The right side of a quadcopter's camera needs a guard that also holds the camera's tilt. Work from the craft's middle plane (x = 0), midway between the rotors (y = 0), and the lower plate's top (z = 0).

A 4 mm post stands at (13.3, 37) between the lower plate, 2.4 thick, and an upper plate 1.6 thick with its underside at z 12. Both plates end at y 40.5. The camera's side lies at x 10, with 0.2 play. Its M2 pivot is at y 44.7, z 13; a second M2 hole, 6 mm below, swings forward 45 degrees. Screw heads are 3.5 across and 1.3 high.

The cover's leg stands behind y 40.5 above the upper plate. An M2 x 5 screw enters it at (13.6, 40.5, 17.5), driven from ahead along a line splayed 6 degrees outward, and needs 3.3 mm of its length in the leg.

A propeller sweeps beyond x 19. Nose-first crashes can bring 39 N. We build 3,000 a year.

A guard that takes the first knock should give and spring back, so this is TPU of 95 Shore A, moulded with 0.75 degrees of draft.

It mounts without a screw of its own. A sleeve with a 3.9 mm bore pushes onto the 4 mm post, and at 12.2 mm long it is squeezed in the 12 mm gap. The back rests on both plates' ends, which stops it from turning about the post.

The flank is about 6.6 mm thick at the back and thins toward the nose, which reaches 17 mm past the pivot. A recess leaves a 1.8 mm web, so the camera's screw heads lie inside the outline and clamp the web against the camera. The arc slot gives the 45 degrees.

The recess's rear wall is 1.7 mm thick, which leaves 3.3 mm of the cover's screw for the leg. Two gussets brace that wall. The thick brow above is cored 6 mm deep from behind. How it takes 39 N is to be tested.

The model, in FreeCAD:

```python
"""Right cheek."""

import math
import FreeCAD as App
import Part
from FreeCAD import Vector

FRAME_HOLE = 2.2  # for the kit's own screws and the camera's
LEAD_IN = 0.3  # at the mouths of sleeves and bosses
SOFT_DRAFT = 0.75  # the cheek is moulded in TPU
DECK_T = 1.6
POST_L = 12
POST_D = 4
POST_X = 13.3
POST_Y = 37
LEG_SCREW_X, LEG_SCREW_Z, LEG_SCREW_OUT = 13.6, 3.9, 6
LEG_SCREW_GRIP, LEG_SCREW_HOLE = 1.7, 2.3  # the cheek's wall under the head, and its hole
LEG_SCREW_SEAT = LEG_SCREW_GRIP * math.cos(math.radians(LEG_SCREW_OUT))
CAMERA_W, CAMERA_PLAY = 20, 0.4  # HD camera, across its mounting faces
BAY_X = (CAMERA_W + CAMERA_PLAY) / 2
PRONG_X, PRONG_Y = POST_X + 3.3, 40.5
CHEEK_Y = PRONG_Y  # its back seats on the ends of both plates, which keeps it pointing ahead
CHEEK = [(CHEEK_Y, -2.6, 1), (55.5, -3.5, 4.5), (62.2, 10, 6), (58.5, 22.8, 5), (CHEEK_Y, 28.4, 1)]
CHEEK_T, CHEEK_TOP_T, CHEEK_WEB = 7, 1.7, 1.8
CHEEK_LOW, CHEEK_TUCK, CHEEK_ROLL = -4, 1.8, 8
CHEEK_FORM = [(40, 6.6, 29), (51, 4.6, 25.6), (63, 2.2, 22)]  # y, thickness, height
RECESS_Y = CHEEK_Y + LEG_SCREW_GRIP  # its rear wall, where the canopy's screw bears
RECESS_BACK, RECESS_MOUTH_BACK = (RECESS_Y - (BAY_X + depth - LEG_SCREW_X) * math.tan(math.radians(LEG_SCREW_OUT))
                                  for depth in (CHEEK_WEB, CHEEK_T + 0.5))
RECESS = [(RECESS_BACK, 1.5, 1.5), (53.3, 0.6, 2), (58.3, 10, 3), (55.5, 18, 2.5), (RECESS_BACK, 19.8, 1)]
RECESS_MOUTH = [(RECESS_MOUTH_BACK, 0, 2), (55, -1.8, 3), (61.5, 10, 4), (58, 22, 3.5), (RECESS_MOUTH_BACK, 21, 1.5)]
RECESS_R = 0.4
GUSSETS, GUSSET_H, GUSSET_OUT, GUSSET_R = ((3.4, 3), (10, 1.8)), 3, 1.5, 0.6  # z and width of each, clear of the screw heads
BROW_CORE, BROW_X, BROW_Z, BROW_L = (3.2, 2.2), 12.5, 22.6, 6  # the thick brow is cored from behind
PIVOT_Y, PIVOT_Z, TILT_R, TILT = 44.7, 13, 6, 45
SLEEVE = [(BAY_X, 33.6, 0), (PRONG_X + 0.2, 33.7, 3),
          (PRONG_X - 0.3, CHEEK_Y + 0.8, 0), (BAY_X, CHEEK_Y + 0.8, 0)]
SLEEVE_L = POST_L + 0.2  # squeezed between the plates
SLEEVE_BORE = POST_D - 0.1  # pushed on by hand
DRAFT = 1.5


def nearest(shapes, *point):
    return min(shapes, key=lambda s: s.distToShape(Part.Vertex(*point))[0])


def outline(corners, inset=0):
    """A wire of lines and arcs, anticlockwise through the corners."""
    points = [Vector(x, y, 0) for x, y, _ in corners]
    bends = []
    for i, (_, _, r) in enumerate(corners):
        back = (points[i - 1] - points[i]).normalize()
        ahead = (points[(i + 1) % len(points)] - points[i]).normalize()
        inward = (back + ahead).normalize()
        half = back.getAngle(ahead) / 2
        corner = points[i] + inward * (inset / math.sin(half))
        if r:
            r -= inset
        reach = r / math.tan(half)
        bends.append((corner + back * reach, corner + inward * (r / math.sin(half) - r), corner + ahead * reach))
    edges = []
    for (_, _, r), bend, following in zip(corners, bends, bends[1:] + bends[:1]):
        if r:
            edges.append(Part.Arc(*bend).toShape())
        edges.append(Part.LineSegment(bend[2], following[0]).toShape())
    return Part.Wire(edges)


def side_outline(corners, depth, inset=0):
    """An outline in y and z, at a depth from the cheek's inner face."""
    wire = outline(corners, inset)
    wire.Placement = App.Placement(Vector(BAY_X + depth, 0, 0), App.Rotation(Vector(1, 1, 1), 120))
    return wire


def drafted(corners, depth, height, draft):
    """A block that stands out from the cheek's inner face and narrows by its draft."""
    inset = height * math.tan(math.radians(draft))
    return Part.makeLoft([side_outline(corners, depth), side_outline(corners, depth + height, inset)], True, True)


def leg_plane(floor=0):
    """Where a leg of the canopy meets its cheek, facing out along the screw; floor is the height of the deck's top."""
    out = math.radians(LEG_SCREW_OUT)
    return App.Placement(Vector(LEG_SCREW_X, CHEEK_Y, floor + LEG_SCREW_Z),
                         App.Rotation(Vector(0, 0, 1), Vector(math.sin(out), math.cos(out), 0)))


def sleeve_bore():
    """The room for the post in the right cheek, with the lead-in at its foot."""
    foot = Vector(POST_X, POST_Y, 0)
    return [Part.makeCone(SLEEVE_BORE / 2 + LEAD_IN, SLEEVE_BORE / 2, LEAD_IN, foot),
            Part.makeCylinder(SLEEVE_BORE / 2, SLEEVE_L + 1, foot)]


def back_holes():
    """The holes in the back of the right cheek: one for the canopy's screw, and the core of the brow."""
    middle = leg_plane(POST_L + DECK_T).multVec(Vector(0, 0, LEG_SCREW_SEAT / 2))
    screw = Part.makeCylinder(LEG_SCREW_HOLE / 2, 2 * LEG_SCREW_GRIP,
                              middle + Vector(0, LEG_SCREW_GRIP, 0), Vector(0, -1, 0))
    length, width = BROW_CORE
    low, high = BROW_Z - (length - width) / 2, BROW_Z + (length - width) / 2
    slots = []
    for depth in (0, BROW_L):
        y = CHEEK_Y + depth
        r = width / 2 - depth * math.tan(math.radians(DRAFT))
        a, b = Vector(BROW_X + r, y, low), Vector(BROW_X + r, y, high)
        c, d = Vector(BROW_X - r, y, high), Vector(BROW_X - r, y, low)
        slots.append(Part.Wire([
            Part.LineSegment(a, b).toShape(),
            Part.Arc(b, Vector(BROW_X, y, high + r), c).toShape(),
            Part.LineSegment(c, d).toShape(),
            Part.Arc(d, Vector(BROW_X, y, low - r), a).toShape(),
        ]))
    return [screw, Part.makeLoft(slots, True, True)]


def camera_holes():
    """HD camera side face: M2 pivot, and an M2 screw that sets the tilt"""
    pivot = Vector(BAY_X, PIVOT_Y, PIVOT_Z)

    def polar(radius, angle):
        return Vector(0, radius * math.cos(math.radians(angle)), radius * math.sin(math.radians(angle)))

    r = FRAME_HOLE / 2
    start, end = -90, -90 + TILT
    middle = (start + end) / 2
    a, b = pivot + polar(TILT_R + r, start), pivot + polar(TILT_R + r, end)
    c, d = pivot + polar(TILT_R - r, end), pivot + polar(TILT_R - r, start)
    swing = Part.Wire([
        Part.Arc(a, pivot + polar(TILT_R + r, middle), b).toShape(),
        Part.Arc(b, pivot + polar(TILT_R, end) + polar(r, end + 90), c).toShape(),
        Part.Arc(c, pivot + polar(TILT_R - r, middle), d).toShape(),
        Part.Arc(d, pivot + polar(TILT_R, start) + polar(r, start - 90), a).toShape(),
    ])
    return [Part.makeCylinder(r, CHEEK_T, pivot, Vector(1, 0, 0)),
            Part.Face(swing).extrude(Vector(CHEEK_T, 0, 0))]


def make_right_cheek():
    """The origin lies on the middle plane, on top of the bottom plate."""
    cheek = drafted(CHEEK, 0, CHEEK_T, SOFT_DRAFT)

    # The outer face falls toward the nose and rolls over into the top edge, as the canopy does.
    sections = []
    for y, thick, top in CHEEK_FORM:
        half = math.atan((thick - CHEEK_TOP_T) / CHEEK_ROLL)
        roll_r = CHEEK_ROLL / math.sin(2 * half)
        points = [Vector(BAY_X + x, y, z) for x, z in (
            (CHEEK_TOP_T, top), (-1, top), (-1, CHEEK_LOW), (thick - CHEEK_TUCK, CHEEK_LOW),
            (thick, 1), (thick, top - CHEEK_ROLL))]
        tuck = Vector(BAY_X + thick - CHEEK_TUCK / 4, y, CHEEK_LOW / 2)
        roll = Vector(BAY_X + thick - roll_r * (1 - math.cos(half)), y, top - CHEEK_ROLL + roll_r * math.sin(half))
        sections.append(Part.Wire([
            Part.LineSegment(points[0], points[1]).toShape(),
            Part.LineSegment(points[1], points[2]).toShape(),
            Part.LineSegment(points[2], points[3]).toShape(),
            Part.Arc(points[3], tuck, points[4]).toShape(),
            Part.LineSegment(points[4], points[5]).toShape(),
            Part.Arc(points[5], roll, points[0]).toShape(),
        ]))
    cheek = cheek.common(Part.makeLoft(sections, True, False, False, 8))

    recess = Part.makeLoft([side_outline(RECESS, CHEEK_WEB), side_outline(RECESS_MOUTH, CHEEK_T + 0.5)], True)
    cheek = cheek.cut(recess)
    floor = nearest(cheek.Faces, BAY_X + CHEEK_WEB, PIVOT_Y + TILT_R, PIVOT_Z)
    cheek = cheek.makeFillet(RECESS_R, floor.Edges)

    added = []
    for z, width in GUSSETS:
        back, front = RECESS_Y - GUSSET_OUT, RECESS_Y + GUSSET_OUT
        low, high = z - width / 2, z + width / 2
        gusset = drafted([(back, low, 0), (front, low, 0), (front, high, 0), (back, high, 0)],
                         CHEEK_WEB - RECESS_R, GUSSET_H + RECESS_R, DRAFT)
        edges = [e for e in gusset.Edges if e.CenterOfMass.x > BAY_X + CHEEK_WEB]
        added.append(gusset.makeFillet(GUSSET_R, edges))

    sleeve = Part.Face(outline(SLEEVE)).extrude(Vector(0, 0, SLEEVE_L))
    back, front = POST_Y - CHEEK_T, POST_Y + CHEEK_T
    added.append(sleeve.common(drafted([(back, 0, 0), (front, 0, 0), (front, SLEEVE_L, 0), (back, SLEEVE_L, 0)],
                                       0, CHEEK_T, SOFT_DRAFT)))
    for shape in added:
        cheek = cheek.fuse(shape).removeSplitter()

    for hole in sleeve_bore() + back_holes() + camera_holes():
        cheek = cheek.cut(hole)
    return cheek.removeSplitter()


result = make_right_cheek()
Part.show(result)
```
